A drone's folding arm is locked straight by a sleeve that a gloved hand screws over the hinge. Distances run outwards along the arm from the hinge's butt face.

- A fixed tongue and the arm's barrel together form a cone, 33 mm across at 21 mm and widening towards the hinge by 8° a side. The hinge's ears end at 8 mm.
- The arm has an M32 × 1.5 male thread from 29.5 to 55 mm, then a smooth 30 mm tube from 56 mm.
- To fold, everything up to 25.5 mm must be clear. Screw heads on the tube begin at 80 mm.
- Locked, it carries up to 53 N m of bending without play, takes up wear, and does not shake loose.
- 240 a year; spray and grit.

The sleeve wedges, so its bore copies the 8° cone and meets no shoulder. Its mouth starts at 10.5 mm, which leaves 2.5 mm of further travel before the ears as the faces wear.

Its length comes from the open position. After 10.5 turns, or 15.75 mm, the mouth stands at 26.25 mm, clear of the hinge. The far end, at 64 mm when locked, then stops at 79.75 mm, just short of the screw heads.

Vibration is met by a groove near the outer end for a 30 × 3 mm O-ring. It is squeezed 0.4 mm on the tube and drags whenever the collar turns.

At 39 mm outside the bending is slight: 53 N m on the plain part between cone and thread is 18 MPa. The thin places are the mouth, 1.6 mm, and the groove, 1.9 mm, so I use 7075-T6. It is turned from tube, with cone and thread cut in one chucking so that they run true to each other.

CAD program (build123d, mm):

```python
"""Collar."""

import math
from build123d import *

TONGUE_L = 21
TONGUE_TIP_D = 33
TAPER = 8
LOCK_D = 32
COLLAR_D, COLLAR_FROM, COLLAR_CONE_TO, COLLAR_THREAD, COLLAR_TO = 39, 10.5, 22, (29, 46), 64  # it has 2.5 of travel left for wear
RING_GROOVE_D = 35.2
RING_GROOVE = (58.5, 62.3)


def outline(points, plane=Plane.XY):
    """A sketch through corners (x, y) or (x, y, radius)."""
    with BuildSketch(plane) as sketch:
        Polygon(*[p[:2] for p in points], align=None)
        for x, y, radius in (p for p in points if len(p) > 2 and p[2]):
            fillet(sketch.vertices().sort_by_distance((x, y, 0))[0], radius)
    return sketch.sketch


def turned(profile, axis=Axis.Z, mode=Mode.ADD):
    """Revolves corners (diameter, place along the axis) about Z or X."""
    if axis == Axis.Z:
        revolve(outline([(d / 2, *rest) for d, *rest in profile], Plane.XZ), axis, mode=mode)
    else:
        revolve(outline([(along, d / 2) for d, along in profile]), axis, mode=mode)


CONE = 2 * math.tan(math.radians(TAPER))


def cone_d(x):
    """Diameter of the lock's taper: tightening the collar wedges the fixed tongue against the arm's barrel."""
    return TONGUE_TIP_D + (TONGUE_L - x) * CONE


COLLAR_WAIST = [(COLLAR_D, 46), (COLLAR_D - 2, 48), (COLLAR_D - 2, 53.5), (COLLAR_D, 55.5)]
COLLAR_BORE = [(cone_d(COLLAR_FROM) + 0.6, COLLAR_FROM), (cone_d(COLLAR_FROM + 0.4), COLLAR_FROM + 0.4), (cone_d(COLLAR_CONE_TO), COLLAR_CONE_TO),
               (cone_d(COLLAR_CONE_TO), COLLAR_THREAD[0])]

run_out, (near, far) = LOCK_D + 1, RING_GROOVE
with BuildPart() as collar:
    turned([*COLLAR_BORE[::-1], (COLLAR_D - 1, COLLAR_FROM), (COLLAR_D, COLLAR_FROM + 0.5), *COLLAR_WAIST, (COLLAR_D, COLLAR_TO - 0.5), (COLLAR_D - 1, COLLAR_TO),
            (run_out, COLLAR_TO), (run_out, far), (RING_GROOVE_D, far), (RING_GROOVE_D, near), (run_out, near), (run_out, COLLAR_THREAD[1]),
            (LOCK_D, COLLAR_THREAD[1]), (LOCK_D, COLLAR_THREAD[0])], Axis.X)

result = collar.part
```
